Design the sliding carrier for a drone's battery, 60 a year. It enters through a 90 mm hole in the nose, centred on the cap's pivot, and the nose cap pulls it out.

Datum: channel floor, middle line, at the cap's rear face; y aft.
- Channel: 70 mm wide inside, from y = 3 to 404, sides 6.5 high. Screw heads stand 1.7 mm above its floor, up to 29 mm from the middle. Bulkheads across it have side slots 6.5 to 13.9 mm up, reaching 38.8 mm from the middle.
- Cap: turns on a 9 mm pivot, 29.5 mm up and 3.4 long, with a 12 mm washer on its end. A press-in ball plunger, 6 x 7 mm with a 6.5 x 1 collar, clicks into it from x = -18.6, 7.3 mm up.
- Pack: 62 wide, 56 high, long edges rounded to 4 mm, y = 192 to 377, 1.25 kg; it may be 2 mm over size each way. Two 16 mm straps hold it, 46 mm either side of its middle.
- Its plug: flange at y = 385.5, 15.5 mm up, M3 screws at x = ±15.5, in heat-set inserts 4 mm across and 4 long.

Loads: 3 g on the pack, 37 N, plus 50 N to part the plug. Outdoors, -20 to 50 °C.

The pull starts at the cap's pivot and ends at the plug, nearly 390 mm away, so two rails carry it straight through. Each has 31 mm² of section; 87 N over both is 1.4 MPa. The pivot lies 22.5 mm above the rails' middle, so the pull also bends them: 87 x 22.5 is 1,960 N mm, and over two section moduli of 95 mm³ that adds 10 MPa at most. The tray is sintered nearly upright, so the pull runs across the layers, where PA12 bears about 42 MPa rather than 48; the 12 MPa in all is under a third of that. Sintered PA12 slides well on aluminium and lets rails, floor and bosses be one piece.

The rails have 0.4 mm of play each side. Lips 1.6 mm thick run in the bulkheads' slots, so the tray can't lift. The last 20 mm of each rail tapers inward by 3 mm and finds the channel and slots by itself.

The front is a 3 mm plate with the pivot's hole. Two 3.6 mm struts lead from beside it to the rails, or the pull would bend the plate.

The floor is 1.2 mm, opened where the pack needs no support. There is 4 mm before the pack for a squeezed foam pad, which takes up its tolerance. The plug is screwed to bosses on the tray, so the pack's size doesn't move it.

The model, in CadQuery:

```python
"""Battery tray. The brief's datum lies at (0, -250, 236.5) here, y aft and z up; at the end the whole tray is turned 70 degrees about x, as it is sintered."""

import math
import cadquery as cq

BOND = 0.1
PRESS_NYLON = 0.04
TUNNEL_Z = 266
MOUTH_Y = -262
LUG_ANGLES = [90, 210, 330]
CAP_TURN = 40
CAP_SPIGOT = 12
PIVOT_PLAY = 0.2
TRAY_FACE = 3
TRAY_STRUT = (3.6, 55)
CAP_PIVOT = (9, TRAY_FACE + 2 * PIVOT_PLAY)  # the cap turns on the battery tray's face, and draws the tray out
DETENT_D = 6
DETENT_L = 7
DETENT_COLLAR = (6.5, 1)
DETENT_R = 29
DETENT_ANGLE = LUG_ANGLES[1] + CAP_TURN / 2
FLOOR_Z = 236.5
FLOOR_X = 35
BATTERY = (62, 185, 56)
BATTERY_Y = -58
BATTERY_ROOM = 4
STRAP = (16, 0.8)
STRAP_Y = 46
PLUG = (18, 10, 8)
PLUG_Z = 252
PLUG_BOSS = 8.5
TRAY_WALL, TRAY_PLAY, TRAY_FLOOR, TRAY_LIP_X, TRAY_LIP_Z, TRAY_END = 1.5, 0.4, (239.3, 240.5), 38, (248.4, 250), (1.8, 14)
TRAY_NOSE, TRAY_NOSE_IN, TRAY_NOSE_Z = 20, 3, (239.5, 245.5)  # each rail ends in a taper that finds the channel and the bulkheads' slots
SOCKET_SCREW_X = 15.5
UP = (True, True, False)
SIDES = (1, -1)


def polar(r, angle):
    return r * math.cos(math.radians(angle)), r * math.sin(math.radians(angle))


def wrap(plane, *circles):
    """The outline of a band drawn anticlockwise round circles (x, y, r); a negative r is a hollow."""
    runs = []
    for (x0, y0, r0), (x1, y1, r1) in zip(circles, circles[1:] + circles[:1]):
        out = math.atan2(y1 - y0, x1 - x0) - math.acos((r0 - r1) / math.hypot(x1 - x0, y1 - y0))
        nx, ny = math.cos(out), math.sin(out)
        runs.append(((x0 + nx * r0, y0 + ny * r0), (x1 + nx * r1, y1 + ny * r1)))
    outline = plane.moveTo(*runs[0][0])
    for (_, b), (c, _) in zip(runs, runs[1:] + runs[:1]):
        outline = outline.lineTo(*b).tangentArcPoint(c, relative=False)
    return outline.close()


TRAY_FRONT = MOUTH_Y + CAP_SPIGOT + PIVOT_PLAY
TRAY_LEAN = 70  # the tray is longer than the powder bed is deep, and is sintered leaning
BATTERY_MIDDLE, BATTERY_REAR = BATTERY_Y + BATTERY[1] / 2, BATTERY_Y + BATTERY[1]
PLUG_SEATS = [(s * SOCKET_SCREW_X, 0) for s in SIDES]
DETENT_X, DETENT_Z = polar(DETENT_R, DETENT_ANGLE)

outer, (low, high), (under, top), (thick, tall) = FLOOR_X - TRAY_PLAY, TRAY_LIP_Z, TRAY_FLOOR, TRAY_END
inner, foot, front, rear = outer - TRAY_WALL, outer - 3.2, BATTERY_Y - BATTERY_ROOM - thick, BATTERY_REAR + thick
rail = [(foot, FLOOR_Z), (inner, FLOOR_Z), (outer, FLOOR_Z + TRAY_WALL), (outer, low), (TRAY_LIP_X, low), (TRAY_LIP_X, high), (inner, high), (inner, top), (foot, top)]
tip = [(x - TRAY_NOSE_IN, TRAY_NOSE_Z[0] + (z - FLOOR_Z) * (TRAY_NOSE_Z[1] - TRAY_NOSE_Z[0]) / (high - FLOOR_Z)) for x, z in rail]

# floor, with its windows, and a tie across the rails
windows = (
    cq.Workplane("XY", origin=(0, BATTERY_MIDDLE, under))
    .box(50, 2 * STRAP_Y - STRAP[0], top - under, centered=UP)
    .rarray(1, 2 * STRAP_Y + STRAP[0] + 32, 1, 2)
    .box(50, 32, top - under, centered=UP)
    .edges("|Z")
    .fillet(8)
)
tie = cq.Workplane("XY", origin=(0, (TRAY_FRONT + BATTERY_Y) / 2, under)).box(2 * inner, 10, top - under, centered=UP)
tray = (
    cq.Workplane("XY", origin=(0, (front + rear) / 2, under))
    .box(2 * inner, rear - front, top - under, centered=UP)
    .cut(windows)
    .union(tie)
)

# rails
for s in SIDES:
    sections = [
        cq.Wire.makePolygon([cq.Vector(s * x, y, z) for x, z in outline][::s], close=True)
        for y, outline in ((TRAY_FRONT, rail), (rear, rail), (rear + TRAY_NOSE, tip))
    ]
    tray = tray.union(cq.Workplane(obj=cq.Solid.makeLoft(sections, True)))

# strap slots
tray = tray.cut(
    cq.Workplane("XY", origin=(0, BATTERY_MIDDLE, under))
    .rarray(BATTERY[0] + STRAP[1], 2 * STRAP_Y, 2, 2)
    .box(STRAP[1] + 0.7, STRAP[0] + 1, 8)
)

# end walls
for y in (front + thick / 2, rear - thick / 2):
    tray = tray.union(cq.Workplane("XY", origin=(0, y, under)).box(2 * outer, thick, tall, centered=UP))

# a rib leads the plug's pull into the rails
tray = tray.union(
    cq.Workplane("XY", origin=(0, BATTERY_REAR, PLUG_Z - PLUG[2] / 2 - TRAY_WALL))
    .box(2 * inner, PLUG_BOSS - 0.5, TRAY_WALL, centered=(True, False, False))
)
plug_plane = cq.Workplane("XZ", origin=(0, BATTERY_REAR + PLUG_BOSS, PLUG_Z))
tray = tray.union(plug_plane.pushPoints(PLUG_SEATS).circle(4.3).extrude(PLUG_BOSS))
tray = tray.cut(
    cq.Workplane("XZ", origin=(0, BATTERY_REAR + PLUG_BOSS, PLUG_Z))
    .pushPoints(PLUG_SEATS)
    .circle(2)
    .extrude(5.5)
)

# front face
face = (
    wrap(
        cq.Workplane("XZ", origin=(0, TRAY_FRONT, 0)),
        (outer - 2.5, under + 2, 2),
        (0, TUNNEL_Z, 9),
        (2.5 - outer, under + 2, 2),
    )
    .moveTo(0, TUNNEL_Z)
    .circle(CAP_PIVOT[0] / 2 + 0.25)
    .moveTo(0, under + 10)
    .slot2D(27, 11)
    .extrude(-TRAY_FACE)
)
tray = tray.union(face)

# detent
detent = cq.Plane(origin=(DETENT_X, TRAY_FRONT, TUNNEL_Z + DETENT_Z), xDir=(1, 0, 0), normal=(0, -1, 0))
tray = (
    tray.union(cq.Workplane(detent).circle(DETENT_D / 2 + 2.2).extrude(-DETENT_L))
    .cut(cq.Workplane(detent).circle((DETENT_D - PRESS_NYLON) / 2).extrude(-DETENT_L))
    .cut(cq.Workplane(detent).circle(DETENT_COLLAR[0] / 2 + BOND).extrude(-DETENT_COLLAR[1]))
)

for s in SIDES:  # struts from the cap's pivot to the rails
    head = cq.Vector(s * 10, TRAY_FRONT + TRAY_FACE - 1, TUNNEL_Z - 4)
    end = cq.Vector(s * (inner - 0.4), TRAY_FRONT + TRAY_STRUT[1], low - 1)
    strut = cq.Workplane(cq.Plane(origin=head, normal=end - head)).circle(TRAY_STRUT[0] / 2).extrude((end - head).Length)
    tray = tray.union(strut)

result = tray.rotate((0, 0, 0), (1, 0, 0), TRAY_LEAN)
```
